Three crystal substrates, 60 x 60 x 1 mm and brittle, are dipped upright into a mercury cadmium telluride melt at 700 °C and slowly turned, and this part carries them. It hangs from a stem with an M12 thread 20 mm long on the axis, must clear a crucible bore of 128 mm by at least 3 mm all round, and may be up to 105 mm tall, which keeps it 3 mm off the crucible's floor at its lowest. Each substrate is kept in by two strips 15 x 65 x 2 mm, each with two M3 screws 40 mm apart. Nothing may dissolve in the melt or squeeze the substrates; the drive can apply 4 N m, and 12 holders are needed a year.

The melt decides the material: graphite, milled from a block. Three substrates suit a triangular prism with its faces 30 mm from the axis. With 1 mm chamfers its corners reach 59.1 mm, which leaves 4.9 to the 64 mm crucible radius.

Each face has a pocket 60.4 mm square and 1.15 deep. The substrate lies 0.15 below the face, so the strips keep it in without pressing on it. Round reliefs in the corners let a square crystal seat where a cutter would leave a radius.

The M3 holes are 35 mm either side of the middle. The strips then lap 2.5 mm over each substrate's edge and hide little of the film. The holes are 7 mm deep.

The prism is 100 mm tall, which leaves about 20 mm above and below each pocket. The M12 hole is 26 deep, so the stem's shoulder seats before its thread bottoms.

CAD program (build123d, mm):

```python
"""Holder."""

import math
from build123d import *

RIGHT = (1, 0, 0)
BACK = (0, 1, 0)
FORE = (0, -1, 0)
UP = (0, 0, 1)
CUT = Mode.SUBTRACT


def polar(r, degrees):
    return r * math.cos(math.radians(degrees)), r * math.sin(math.radians(degrees))


def circle_of(d, count, start=0):
    return [polar(d / 2, start + 360 * k / count) for k in range(count)]


def corners(u, v):
    return [(-u, -v), (u, -v), (-u, v), (u, v)]


STEM_M = 12
STEM_THREAD_L = 20
HOLDER_H = 100
HOLDER_FACE = 30
SUBSTRATE = 60
STRIP_U = 35
STRIP_SCREW_V = 20
SUBSTRATE_T = 1
POCKET_PLAY = 0.4
POCKET_DEPTH = SUBSTRATE_T + 0.15  # the strips keep the brittle substrate in without pressing on it


def at(origin, z=UP, x=None):
    return Location(Plane(origin=origin, z_dir=z, x_dir=x or (BACK if abs(Vector(z).X) > 0.999 else RIGHT if abs(Vector(z).X) < 1e-9 else UP)))


def pegs(d, starts, way, length, mode=Mode.ADD):
    with Locations(*[at(p, way) for p in starts]):
        Cylinder(d / 2, length, align=(Align.CENTER, Align.CENTER, Align.MIN), mode=mode)


def disc(d, z0, z1, mode=Mode.ADD):
    pegs(d, [(0, 0, z0)], UP, z1 - z0, mode)


def outline(points, plane=Plane.XY):
    """A closed sketch through (u, v), or (u, v, radius) for a round corner."""
    with BuildSketch(plane) as sketch:
        Polygon(*[p[:2] for p in points], align=None)
        for u, v, r in [p for p in points if len(p) == 3 and p[2]]:
            fillet(sketch.vertices().sort_by_distance((u, v, 0))[0], r)
    return sketch.sketch


def oblong(w, h, r=0, u=0, v=0):
    return [(u - w / 2, v - h / 2, r), (u + w / 2, v - h / 2, r), (u + w / 2, v + h / 2, r), (u - w / 2, v + h / 2, r)]


def slab(points, start, end, plane=Plane.XY, mode=Mode.ADD):
    extrude(outline(points, plane.offset(start)), amount=end - start, dir=plane.z_dir, mode=mode)


HOLDER_FACES = [Rot(0, 0, a) * at((0, -HOLDER_FACE, HOLDER_H / 2), FORE) for a in (0, 120, 240)]

with BuildPart() as holder:
    slab(circle_of(4 * HOLDER_FACE, 3, 90), 0, HOLDER_H)
    chamfer(holder.edges().filter_by(Axis.Z), 1)
    disc(STEM_M, HOLDER_H - STEM_THREAD_L - 6, HOLDER_H, CUT)
    for face in HOLDER_FACES:
        slab(oblong(SUBSTRATE + POCKET_PLAY, SUBSTRATE + POCKET_PLAY), -POCKET_DEPTH, 0, Plane(face), CUT)
        with Locations(*[face * Pos(u, v) for u, v in corners(SUBSTRATE / 2 - 0.6, SUBSTRATE / 2 - 0.6)]):
            Cylinder(1.5, 2 * POCKET_DEPTH, mode=CUT)  # corner reliefs
        with Locations(*[face * Pos(u, v) for u, v in corners(STRIP_U, STRIP_SCREW_V)]):
            Cylinder(1.5, 14, mode=CUT)

result = holder.part
```
